Eight of these per robot, 960 a year, hold the two track frames at a fixed distance from the hull. Each one bridges 52 mm between the outer face of a 5 mm steel hull wall and the inner face of an 8 mm aluminium plate, and on its axis one M10 screw reaches 20 mm in from the hull face and another reaches 24 mm in from the plate face. The weight on the track acts outside the hull wall, which pulls on the lower ones with up to 3.2 kN each on bumps, amid water, mud and grit.

Two screws come from opposite ends, so the part has to be a threaded link as well as a spacer. It is turned from C45 bar, 52 mm long, tapped M10 right through and zinc-plated.

The screws take up 20 + 24 = 44 mm, which leaves 8 mm between their tips, so neither can bottom on the other. One through thread also means that the part has no wrong way round.

The diameter is 32 mm for the sake of the aluminium plate. With the M10 thread taken out, the section is 726 mm². A clamping force of 18 kN then gives about 25 MPa in the steel and slightly more on the plate round its clearance hole. The 3.2 kN pull doesn't add to this: it takes less than 5 MPa off the faces, which stay shut, and puts only 4.4 MPa of tension in the steel between the screws' tips. Both ends have a 0.5 mm chamfer, so that no burr holds the faces apart.

The model, in OpenSCAD:

```openscad
// Frame standoff.

$fn = 96;

HULL_Y = 205;
TRACK_Y = 315;
PLATE_OUT = 58;

length = TRACK_Y - PLATE_OUT - HULL_Y;
diameter = 32;
bore = 10;
chamfer = 0.5;

module frame_standoff() {
    rotate_extrude()
        polygon([
            [bore / 2, 0],
            [diameter / 2 - chamfer, 0],
            [diameter / 2, chamfer],
            [diameter / 2, length - chamfer],
            [diameter / 2 - chamfer, length],
            [bore / 2, length]
        ]);
}

frame_standoff();
```
